A small centrifugal fan wheel in a vacuum cleaner is moulded with its blades open on the inlet side. This part closes them and leads the air in.

Datum: the wheel's axis and the blades' open edges; the inlet side is down.
- Seven ABS blades run from 11.1 to 20.8 mm radius at their open edges. The part is joined to them for good, and must centre itself first.
- The fan's floor lies 1.7 mm below the datum, with an inlet hole 22 mm across and more than 3 mm deep.
- Little air may leak back between floor and wheel, yet nothing may touch.
- 13,000 rpm, 500 Pa, fine dust.
- It must run true, as the motor's own bearings carry it.
- 100,000 a year.

It is welded to ABS blades, so it is ABS too. Moulding gives a thin, even ring that needs no balancing cuts if it is welded on true.

- The plate is 42 mm across, just past the blade tips, and 1.1 mm thick. That leaves 0.6 mm to the fan's floor.
- A collar 0.7 mm high stands up inside the blades. Its radius of 11.07 mm at the foot against their 11.11 mm centres the ring within 0.04 mm for welding. The ring weighs 1.45 g, so it is at most 0.06 g mm out of balance. Balance grade G6.3, usual for fans, allows 0.09 g mm for the 20 g of rotor and wheel. A looser foot of 10.92 mm would let the ring lie 0.19 mm off centre: 0.28 g mm, three times what is allowed, and a pull of 0.5 N at the bearings. The collar narrows to 10.85 mm at its top, so that it still goes in easily.
- On the other side a collar 21 mm across reaches 3 mm below the blades, 1.3 mm into the inlet hole. The gap round it is 0.5 mm at its end and 0.43 mm at the hole's mouth, so air that leaks back must turn through a narrow ring.
- The bore is about 19 mm, and its inner edge is rounded by 0.8 mm where the air turns outward.
- The rim runs at 28.6 m/s. Density times speed squared, 1,050 x 28.6², is 0.9 MPa, which ABS carries easily.

The model, in build123d:

```python
"""Impeller shroud. Its collar centres it between the blades for welding."""

from build123d import *

IMPELLER_R = 21
EYE_R = 11


def outline(*corners):
    """A polygon; a third number rounds that corner."""
    turning = sum(a[0] * b[1] - b[0] * a[1] for a, b in zip(corners, corners[1:] + corners[:1]))
    with BuildSketch() as sketch:
        Polygon(*[c[:2] for c in corners][::1 if turning > 0 else -1], align=None)
        for corner in corners:
            if any(corner[2:]):
                fillet(sketch.vertices().sort_by_distance((*corner[:2], 0))[0], corner[2])
    return sketch.sketch


def turned(*profile):
    """A solid of revolution about z from corners (radius, z)."""
    with BuildPart() as part:
        revolve(Plane.XZ * outline(*profile), Axis.Z)
    return part.part


with BuildPart() as shroud:
    add(turned((EYE_R - 1.5, -3), (EYE_R - 0.5, -3), (EYE_R - 0.4, -1.1), (IMPELLER_R, -1.1), (IMPELLER_R, 0), (EYE_R + 0.07, 0), (EYE_R - 0.15, 0.7), (EYE_R - 1.4, 0.7, 0.8)))

result = shroud.part
```
